If the electric drive is taken off our needle valve, technicians turn the valve by this handle. With the drive on, the handle passes its torque to the stem, 1.2 N m at most. Heights in mm are from the stem's top end.

- Stem: 11.5 across, with flats 9 apart over the top 13, and an M4 thread in its end. One screw draws handle and coupling down on it.
- Coupling, above: an oval pocket, 44.5 × 26.2 with flanks of 32.6 radius, from +6.1 up to +8.5. It only centres the handle. Two 4 mm pins, 25 apart on the long axis and parallel to the flats, reach down to −0.5 and turn it.
- Room: three rods leave a free circle of 58.7. A nut round the stem can come up to −15.5.

By hand the valve takes about 0.6 N m to shut. Acid splashes, 0 to 70 °C, a warm stem. 3,000 a year.

For fingers in acid-proof gloves, without a tool, the handle is a long oval, 50.8 mm: 0.6 N m takes 600 / 50.8 = 12 N at each end. It turns 3.9 mm clear of the rods, and 24 small grooves in its flanks give grip.

PFA bears the splashes and the warm stem. The handle is injection moulded hollow, with walls of about 2.2 mm, because a solid block of this size would shrink unevenly.

The hub's socket has flats that close from 9.15 to 8.91 mm toward the top. The screw draws the stem's 9 mm flats into them, which takes out the play. The hub reaches 14 mm down, 1.5 short of the nut.

Torque comes in through the two pins, 1,200 / 25 = 48 N each. They sit 8.6 mm deep in bosses, so they bear with 48 / (4 × 8.6) = 1.4 MPa. The 3.9 mm holes are drilled after moulding, for a press fit. The tapered crown enters the coupling's pocket with 0.1 mm at each flank.

The part in build123d (millimetres):

```python
"""Handle. z = 0 is the foot of its hub, 14 mm below the stem's top end."""

from math import radians, sqrt, tan
from build123d import *

STEM_D = 11.5
FLATS = 9
FLATS_L = 13
FLATS_TIGHT = 0.09
HANDLE_L, HANDLE_W, HANDLE_END_R, HANDLE_H, HANDLE_WALL = 50.8, 28, 6, 22.5, 2.2
HUB_D, HUB_SOCKET, SKIRT_Z, SKIRT_FLAT, CREASE_Z, BAND_DRAFT = 19, 14, 6.5, 8, 14.3, 10
CROWN_FLAT, CROWN_SLOPE, GRIP_ANGLES = 11, 14, [21 + 2.6 * k for k in range(6)]
SIDE_R = ((HANDLE_L / 2 - HANDLE_END_R) ** 2 + (HANDLE_W / 2) ** 2 - HANDLE_END_R ** 2) / (HANDLE_W - 2 * HANDLE_END_R)
SIDE_Y = SIDE_R - HANDLE_W / 2
SCREW_HOLE = 4.5
DOG_HOLE = 3.9
PEG_AT = 12.5
PEG_BOSS = 7.4
PEG_BOSS_Z = 13
PEGS = [(PEG_AT, 0), (-PEG_AT, 0)]
DRAFT = 1
UP = (Align.CENTER, Align.CENTER, Align.MIN)


def widened(d, length, angle):
    """The diameter of a cone of that half angle, length further on."""
    return d + 2 * length * tan(radians(angle))


def revolved(*outline):
    """A round body from its outline of (diameter, z)."""
    with BuildPart() as body:
        with BuildSketch(Plane.XZ):
            Polygon(*[(d / 2, z) for d, z in outline], align=None)
        revolve(axis=Axis.Z)
    return body.part


def oval(side_r, end_r):
    """Four tangent arcs; the long ones share their centres with the handle's sides."""
    end_x = sqrt((side_r - end_r) ** 2 - SIDE_Y ** 2)
    x, y = end_x * side_r / (side_r - end_r), SIDE_Y * end_r / (side_r - end_r)
    with BuildSketch() as sketch:
        with BuildLine():
            for s in (1, -1):
                ThreePointArc((s * x, s * y), (0, s * (side_r - SIDE_Y)), (-s * x, s * y))
                ThreePointArc((s * x, -s * y), (s * (end_x + end_r), 0), (s * x, s * y))
        make_face()
    return sketch.sketch


def handle_shell(inset):
    """The handle's outside, or the room that lies inset within it, down to z = 0."""
    with BuildPart() as shell:
        with BuildSketch(Plane.XY.offset(CREASE_Z)) as crease:
            add(oval(SIDE_R - inset, HANDLE_END_R - inset))
        extrude(amount=HANDLE_H - CREASE_Z, taper=BAND_DRAFT)
        with BuildSketch():
            flare = CREASE_Z * tan(radians(DRAFT))
            add(oval(SIDE_R - inset + flare, HANDLE_END_R - inset + flare))
        extrude(amount=CREASE_Z, taper=DRAFT)
        with BuildSketch(Plane.XZ):
            top, drop = HANDLE_H - inset, (HANDLE_L - CROWN_FLAT) * tan(radians(CROWN_SLOPE))
            Polygon((-HANDLE_L, 0), (HANDLE_L, 0), (HANDLE_L, top - drop), (CROWN_FLAT, top), (-CROWN_FLAT, top), (-HANDLE_L, top - drop), align=None)
        extrude(amount=HANDLE_W, both=True, mode=Mode.INTERSECT)
    return shell.part


def under_skirt(reach=HANDLE_L):
    """All that lies under the skirt's edge, which rises toward both tips."""
    with BuildPart() as under:
        with BuildSketch(Plane.XZ):
            half = [(SKIRT_FLAT, SKIRT_Z), (HANDLE_L / 2 + 1, CREASE_Z - 0.2), (reach, CREASE_Z - 0.2), (reach, -reach)]
            Polygon(*half[::-1], *[(-x, z) for x, z in half], align=None)
        extrude(amount=reach, both=True)
    return under.part


def handle_socket():
    with BuildPart() as socket:
        add(revolved((0, 0), (STEM_D + 0.45, 0), (STEM_D + 0.15, HUB_SOCKET), (0, HUB_SOCKET)))
        step, flat = HUB_SOCKET - FLATS_L + 0.5, FLATS - FLATS_TIGHT
        with BuildSketch(Plane.YZ):  # the screw draws the stem's flats tight into these
            Polygon((widened(flat, HUB_SOCKET - step, 0.55) / 2, step), (STEM_D, step), (STEM_D, HUB_SOCKET), (flat / 2, HUB_SOCKET), align=None)
            mirror(about=Plane.YZ)
        extrude(amount=STEM_D, both=True, mode=Mode.SUBTRACT)
    return socket.part


def handle_moulding():
    """With cored leads for the pin holes."""
    with BuildPart() as handle:
        add(handle_shell(0))
        add(handle_shell(HANDLE_WALL), mode=Mode.SUBTRACT)
        add(under_skirt(), mode=Mode.SUBTRACT)
        grips = [Location((0, -s * SIDE_Y, CREASE_Z + 0.6), (0, 0, s * 90 + t * a)) * Pos(SIDE_R, 0, 0) * Rot(0, -BAND_DRAFT, 0)
                 for s in (1, -1) for t in (1, -1) for a in GRIP_ANGLES]
        with Locations(*grips):
            Cylinder(0.5, HANDLE_H - CREASE_Z, align=UP, mode=Mode.SUBTRACT)
        add(revolved((0, 0), (HUB_D - 0.8, 0), (HUB_D, 0.4), (widened(HUB_D, HANDLE_H - 1, 0.6), HANDLE_H - 1), (0, HANDLE_H - 1)))
        with BuildSketch(Plane.XY.offset(HANDLE_H - HANDLE_WALL)):
            SlotCenterToCenter(2 * PEG_AT, PEG_BOSS)
        extrude(amount=PEG_BOSS_Z + HANDLE_WALL - HANDLE_H, taper=DRAFT)
        with Locations(*[(x, y, PEG_BOSS_Z) for x, y in PEGS]):
            Cone(1.5, 1.7, HANDLE_H - PEG_BOSS_Z, align=UP, mode=Mode.SUBTRACT)
        add(handle_socket(), mode=Mode.SUBTRACT)
        add(revolved((0, HUB_SOCKET), (SCREW_HOLE, HUB_SOCKET), (SCREW_HOLE, HUB_SOCKET + 2.5), (14, HUB_SOCKET + 2.5), (14.4, HANDLE_H), (0, HANDLE_H)), mode=Mode.SUBTRACT)
    return handle.part


with BuildPart() as handle:
    add(handle_moulding())
    with Locations(*PEGS):
        Hole(DOG_HOLE / 2)

result = handle.part
```
